- Sets where an air cylinder's end plate stops on its return, over a range of 5 mm.
- Datum: the cylinder's front face. M4 thread in the body, 11 mm deep.
- A 2.4 mm lock nut, 7 mm across flats, sits between the face and this part's head.
- The plate's landing is 7.8 mm ahead of the datum at the innermost setting.
- A soft tip takes the blow: foot 5.6 mm across, neck 5.3 mm, 3.1 mm long in all, with 1.4 mm left proud. It must not fall out.
- Return thrust 100 N at 1 MPa, with repeated blows of up to 20 mJ.
- Set by a 7 mm spanner.
- 20,000 pieces a year.

At 20,000 a year a headed blank with a rolled thread wastes less steel and time than turning from hexagon bar. C10C heads well, and nickel plating protects it.

The head is 7 mm across flats and 3.2 mm high. With 1.4 mm of tip proud, its underside stands 7.8 - 1.4 - 3.2 = 3.2 mm off the body at the innermost setting, which leaves 0.8 mm over the nut.

The shank is 13 mm long, so 9.8 mm is in the body there and 4.8 mm at the outermost setting. The thrust puts 100 / 8.8 = 11 MPa on the thread's stress area.

A seat 5.7 mm across and 1.7 mm deep takes the tip. A ring punch dents the rim and closes the mouth to 5.3 mm over the foot, so no glue is needed.

The part in FreeCAD (millimetres):

```python
"""Stop screw. As staked over its tip."""

import math
import FreeCAD as App
import Part
from FreeCAD import Vector

PITCH = {2.5: 0.45, 3: 0.5, 4: 0.7, 5: 0.8}  # ISO metric coarse threads
LEAD = 0.3
STOP_M = 4
HEX_AF, HEX_FACE_D, HEX_CHAMFER = 7, 6.7, 30  # for a 7 mm spanner
STOP_HEAD_H = 3.2
STOP_L = 13
STOP_BLANK_D = STOP_M - 0.65 * PITCH[STOP_M]  # what the thread is rolled from
TIP_D = 5.3
TIP_SEAT_D, TIP_SEAT = 5.7, 1.7
STAKE_L, STAKE_DENT = 0.6, 0.22  # a ring punch closes the seat's mouth over the tip's foot


def half_section(*points):
    """The half section of a round shape about z, through (diameter, z) points."""
    corners = [Vector(d / 2, 0, z) for d, z in points]
    return Part.Face(Part.makePolygon(corners + corners[:1]))


def turned(*points):
    """The round shape about z with this half section."""
    return half_section(*points).revolve(Vector(0, 0, 0), Vector(0, 0, 1), 360)


def hexagon(height, faces):
    """A spanner hexagon on z = 0, its corners chamfered on one face or both."""
    drop = HEX_FACE_D / 4 * math.tan(math.radians(HEX_CHAMFER))
    radius = HEX_AF / 2 / math.cos(math.radians(30))
    corners = [Vector(radius * math.cos(math.radians(a)), radius * math.sin(math.radians(a)), 0)
               for a in range(0, 360, 60)]
    prism = Part.Face(Part.makePolygon(corners + corners[:1])).extrude(Vector(0, 0, height))
    for z, way in [(height, -1), (0, 1)][:faces]:
        prism = prism.cut(turned((HEX_FACE_D, z), (1.5 * HEX_FACE_D, z), (1.5 * HEX_FACE_D, z + way * drop)))
    return prism


def stop_screw_blank():
    """As headed and rolled. The head stands on z = 0, with an open seat for the tip."""
    pitch = PITCH[STOP_M]
    shank = turned((0, 0), (STOP_BLANK_D, 0), (STOP_BLANK_D, -pitch), (STOP_M, -pitch),
                   (STOP_M, -STOP_L + LEAD), (STOP_M - 2 * LEAD, -STOP_L), (0, -STOP_L))
    seat = Part.makeCylinder(TIP_SEAT_D / 2, TIP_SEAT, Vector(0, 0, STOP_HEAD_H - TIP_SEAT))
    return hexagon(STOP_HEAD_H, 1).fuse(shank).removeSplitter().cut(seat)


top = STOP_HEAD_H
screw = stop_screw_blank()
screw = screw.fuse(turned((TIP_D, top), (TIP_SEAT_D, top), (TIP_SEAT_D, top - STAKE_L))).removeSplitter()
screw = screw.cut(turned((TIP_SEAT_D, top), (HEX_FACE_D, top), ((TIP_SEAT_D + HEX_FACE_D) / 2, top - STAKE_DENT)))

result = screw.removeSplitter()
Part.show(result)
```
